Each front wheel of a rover is turned by a tie rod. This arm links the rod's ball joint to the wheel's upright.

Datum: the point where the wheel's axis meets the outer face of the upright.

- The upright is a steel plate 8 mm thick. At the arm's height it reaches 52 mm to the rear of the datum, and the arm is welded to its inner face.
- The ball's centre: 48 mm inboard, 82 mm to the rear, 10.5 mm up.
- The ball's stud points down. It has a ground 10 mm shank and seats 18 mm below the ball's centre; the nut goes underneath, with the shank sized for 8 mm of metal.
- Straight ahead, the rod runs nearly straight across the vehicle and brings up to 1,380 N, either way. That is where the steering's clutch slips: 80 N m on a lever of 58 mm.
- At full lock, the outer wheel's rod has a lever of only 25 mm, and brings up to 3,200 N. Seen from the upright, it then runs inboard and forward from the ball, at 31° to the wheel's axis.
- The ball must not work loose under reversing load.
- Mud and stones. Make 20 a year, left and right.

Straight ahead, the rod's force reaches the weld with two levers. The ball lies 49 mm behind the weld's middle, and 22 mm above the middle of the arm's thickness. On a welded edge 38 mm long and 8 mm thick, the first gives 35 MPa and the second 75 MPa. With the direct pull of 5 MPa the total is 115 MPa.

Full lock is worse, and it sets the length of the edge. The 3,200 N pass the weld's middle at 63 mm, which gives 104 MPa. The 2,730 N of it that pull square to the upright give 148 MPa by the lever of 22 mm, and 9 MPa directly. The total is 261 MPa, or some 280 MPa with the twist. That calls for S355, with a yield of 355 MPa. An edge of 26 mm would do straight ahead, with 191 MPa, but at full lock it would see 452 MPa, 27% over the yield. So the welded edge runs from 14 to 52 mm behind the datum, as far back as the upright reaches.

A flat arm suits, because the stud's seat and the upright can be joined in one level plane. It is laser cut from 8 mm plate, the thickness that the stud's shank asks for. It runs back and inboard at 31 mm wide or more, so the weld remains the most loaded section.

The stud hole is reamed to 10 mm for the ground shank; a clearance hole would let the joint shift each time the load reverses. Turned over, the same piece fits the other side.

CAD program (CadQuery, mm):

```python
"""Steering arm, as it lies on the right: x outward and y forward from the datum, z up from the arm's underside, which is 15.5 mm below the datum. The knuckle is the upright."""

import cadquery as cq

TIE_BALL = (298, -82, 278)
BALL_STUD_D = 10
KNUCKLE_X = 346
KNUCKLE_T = 8

x, y = TIE_BALL[0] - KNUCKLE_X, TIE_BALL[1]
# The first two points are the ends of the welded edge, which is 38 long for the load at full lock
points = [(-KNUCKLE_T, -14), (-KNUCKLE_T, -52), (x + 6, y - 20), (x - 20, y - 2), (-KNUCKLE_T - 16, -14)]

result = (
    cq.Workplane("XY")
    .polyline(points)
    .close()
    .extrude(KNUCKLE_T)
    .edges("<X or <Y")
    .fillet(13)
    .edges(cq.selectors.NearestToPointSelector((*points[4], KNUCKLE_T / 2)))
    .fillet(10)
    .faces(">Z")
    .workplane(origin=(x, y, 0))
    .hole(BALL_STUD_D)
)
```
